On a drone's nose turret, a fork holds the camera ball. This cover closes the fork's left side over a sensor board and its leads. Datum: the ball's centre; x left, y aft, z up.

- The turret's outline is a drum of 58 mm radius about the y axis, with a spherical nose, ending flat at y 40. The cover completes it outside x 35, where it meets the fork's body.
- The fork's prong is a plate with its outer face at x 38; its rim lies 1.9 mm inside the outline.
- A post 7 mm across, with a hole for a 2.2 mm tapping screw, ends at x 41, y −1, z 32.
- The board reaches x 42, within y ±8 and z ±16; its leads reach x 46.
- Two leads, 1.8 and 1.2 mm thick, enter from behind at x 41, z 0.
- It comes off for service and may brush grass at landing.
- Quantity: 400 a year.

The cover is a shell that must match a curved outline, clear the board and come off easily. Sintered PA12 suits it: tough enough for grass, and no tool for a double-curved shape.

The wall is 1.6 mm. The shell's inside then lies 0.3 mm outside the prong's rim, so the rim locates the cover all round and a single screw is enough. Over the board's ends the inner face lies about 54 mm out, well clear of leads at 46 mm.

The screw column, 8 mm across, comes down from the shell to the post at x 41. A counterbore 4.8 mm wide sinks the screw's head below the surface and leaves 1.5 mm of nylon under it.

At the back, a notch 9 mm wide and 6 mm high lets both leads pass without being pinched as the cover goes on. The part is built with its dome up.

CAD program (CadQuery, mm):

```python
"""Cheek left."""

import math

import cadquery as cq

SKIN = 1.6  # wall of printed shells
M2 = 2.4
TURRET_R = 58
YOKE_BACK = 40
SLOT_X = 35
CHEEK_SCREW, CHEEK_SEAT_X, CHEEK_LEAD_X = (-1, 32), 41, 41


def box(xs, ys, zs):
    """A block between two values on each axis."""
    size = [b - a for a, b in (xs, ys, zs)]
    return cq.Workplane("XY", origin=(xs[0], ys[0], zs[0])).box(*size, centered=False)


def rod(x, d, length):
    """A cylinder along X, on the cheek screw's axis, that starts at x."""
    plane = cq.Plane((x, *CHEEK_SCREW), (0, 0, 1), (1, 0, 0))
    return cq.Workplane(plane).circle(d / 2).extrude(length)


def capsule(inset=0):
    """The turret's outer body: a drum with a round nose."""
    r, end = TURRET_R - inset, YOKE_BACK - inset
    mid = -r * math.sqrt(0.5)
    return (
        cq.Workplane("YZ")
        .moveTo(-r, 0)
        .lineTo(end, 0)
        .lineTo(end, -r)
        .lineTo(0, -r)
        .threePointArc((mid, mid), (-r, 0))
        .close()
        .revolve(360, (0, 0), (1, 0))
    )


result = (
    capsule()
    .cut(capsule(SKIN))
    .union(rod(CHEEK_SEAT_X, 8, 20))
    .intersect(capsule())
    .intersect(box((SLOT_X, 70), (-70, 70), (-70, 70)))
    .cut(rod(SLOT_X, M2, 20))
    .cut(rod(CHEEK_SEAT_X + 1.5, 4.8, 20))
    .cut(box((SLOT_X, CHEEK_LEAD_X + 3), (YOKE_BACK - 3, YOKE_BACK + 1), (-3, 3)))
)
```
